This inset door closes the left half of a doll wardrobe. From its upright pivot axis, the side panel is 7 mm to the left and the opening's middle 164 mm to the right; the opening is 343 high. At each end a hinge leaf (15 wide, 1.5 thick, bend radius 1.2) wraps the door's end and inner face, starting 5 mm left of the axis. Its 3 x 8 screws sit 2.5 mm right of the axis, 8 and 18 mm from the door's end. Collar and bush take 1.25 mm at each end, plus 1 mm of play. A 36 x 9 x 1.2 strike, with 2 x 6 screws 27 apart, meets a catch's poles, reaching 10 mm left of the middle and 4.5 to 8.5 below the opening's top. A knob with an 18 x 10 neck and 3 x 25 screw takes 90 N. The door opens 108°, until its outer face stops on the side panel's front edge, 9.1 mm along the door from the axis. The free edge takes 30 N when open, 255 N per pivot. No hinge-side gap may admit a 5 mm rod. White; 10,000 a year.

The gap at the hinged edge comes first. With 9 mm board centred on the axis and 1.5 mm rounded edges, the heel reaches 6.1 mm from the axis and clears the side panel by 0.9 mm as it swings.

The door is 168.25 x 339.5 mm, which leaves 2 mm at the side and 0.75 mm to the middle. It is MDF, routed and sprayed white: cheaper than plywood, with no grain to fill. The rounded edges hold paint and fit the leaf's bend.

A notch 1.5 deep in each end sinks the leaf's foot flush and runs out in a 3 mm cutter radius. Hinge pilots are 7 deep and stop 2 mm short of the face. The strike stands upright near the upper free corner, where the catch has most leverage.

The knob sits at half height, 35 mm from the free edge. Its oblong seat, 3 deep, stops it from turning and leaves 6 mm of board for the countersunk screw.

CAD program (CadQuery, mm):

```python
"""Left door. Inner face up."""

import cadquery as cq

LEFT = -1
WIDTH = 360
BOARD = 9
SIDE_H = 477
PLINTH_H = 44
DRAWER_ROOM_H = 72
EASE = 1  # from the door's end to the strike
INNER = WIDTH - 2 * BOARD
BOTTOM_TOP = PLINTH_H + BOARD
FLOOR_Z = BOTTOM_TOP + DRAWER_ROOM_H
FLOOR_TOP = FLOOR_Z + BOARD
CLEAR_D = 3.2
SINK_D = 6
PILOT_D = 2
PAN_PILOT_DEEP = 7
BUSH_FLANGE_T = 0.75
COLLAR_T = 0.5
LEAF_W = 15
LEAF_T = 1.5
LEAF_SCREW_ZS = (8, 18)
NOTCH_R = 3  # the notch runs out in the cutter's radius
SIDE_GAP, MIDDLE_GAP = 2, 1.5
DOOR_EASE, DOOR_CORNER_R = 1.5, 2  # the edge is round enough to lie in the leaf's bend
DOOR_LIFT = 1  # end play between the bushes
DOOR_GAP = BUSH_FLANGE_T + COLLAR_T
DOOR_W = INNER / 2 - SIDE_GAP - MIDDLE_GAP / 2
DOOR_H = SIDE_H - FLOOR_TOP - 2 * DOOR_GAP - DOOR_LIFT
HEEL = 5  # from the pivot to the hinged edge; up to the stop the gap at the side stays under 4, too narrow for a finger
LEAF_U = LEAF_W / 2 - HEEL  # from the pivot to the leaf's middle
REACH = DOOR_W - HEEL  # from the pivot to the free edge
KNOB_INSET, STRIKE_INSET = 35, 6  # from the free edge
DOOR_KNOB = REACH - KNOB_INSET
STRIKE_L = 36
STRIKE_W = 9
STRIKE_PITCH = STRIKE_L - STRIKE_W
STRIKE_PILOT_D, STRIKE_PILOT_DEEP = 1.4, 5.5
STRIKE_U, STRIKE_V = REACH - STRIKE_INSET, DOOR_H / 2 - EASE - STRIKE_L / 2  # its middle, from the door's pivot
KNOB_NECK_W, KNOB_NECK_H = 18, 10  # an oblong neck, keyed in a seat in the door
KNOB_SEAT_DEEP, KNOB_SEAT_PLAY = 3, 0.4
LEAF_SCREWS = [(LEAF_U, end * (DOOR_H / 2 - z)) for end in (-1, 1) for z in LEAF_SCREW_ZS]
STRIKE_SCREWS = [(STRIKE_U, STRIKE_V + end * STRIKE_PITCH / 2) for end in (-1, 1)]


def handed(sign, points):
    return [(sign * x, y) for x, y in points]


# a notch for a hinge leaf in each end
notches = (
    cq.Workplane("XY")
    .center(LEFT * LEAF_U, 0)
    .rarray(1, DOOR_H + 2 * (LEAF_W - LEAF_T), 1, 2)
    .rect(LEAF_W + 2 * NOTCH_R, 2 * LEAF_W)
    .extrude(BOARD)
    .edges("|Z and <X")
    .fillet(NOTCH_R)
)

# The seat in the outer face that takes the knob's neck
knob_seat = (
    cq.Workplane("XY")
    .center(LEFT * DOOR_KNOB, 0)
    .slot2D(KNOB_NECK_W + KNOB_SEAT_PLAY, KNOB_NECK_H + KNOB_SEAT_PLAY)
    .extrude(KNOB_SEAT_DEEP)
)

# About the pivot axis at half height
door = (
    cq.Workplane("XY")
    .center(LEFT * (DOOR_W / 2 - HEEL), 0)
    .rect(DOOR_W, DOOR_H)
    .extrude(BOARD)
    .edges("|Z and <X")
    .fillet(DOOR_CORNER_R)
    .cut(notches)
    .faces("<Z or >Z")
    .edges()
    .fillet(DOOR_EASE)
    .cut(knob_seat)
)

# Screw holes, all from the inner face
result = (
    door.copyWorkplane(cq.Workplane("XY", origin=(0, 0, BOARD)))
    .pushPoints(handed(LEFT, LEAF_SCREWS))
    .hole(PILOT_D, PAN_PILOT_DEEP)
    .pushPoints(handed(LEFT, STRIKE_SCREWS))
    .hole(STRIKE_PILOT_D, STRIKE_PILOT_DEEP)
    .pushPoints([(LEFT * DOOR_KNOB, 0)])
    .cskHole(CLEAR_D, SINK_D, 90)
)
```
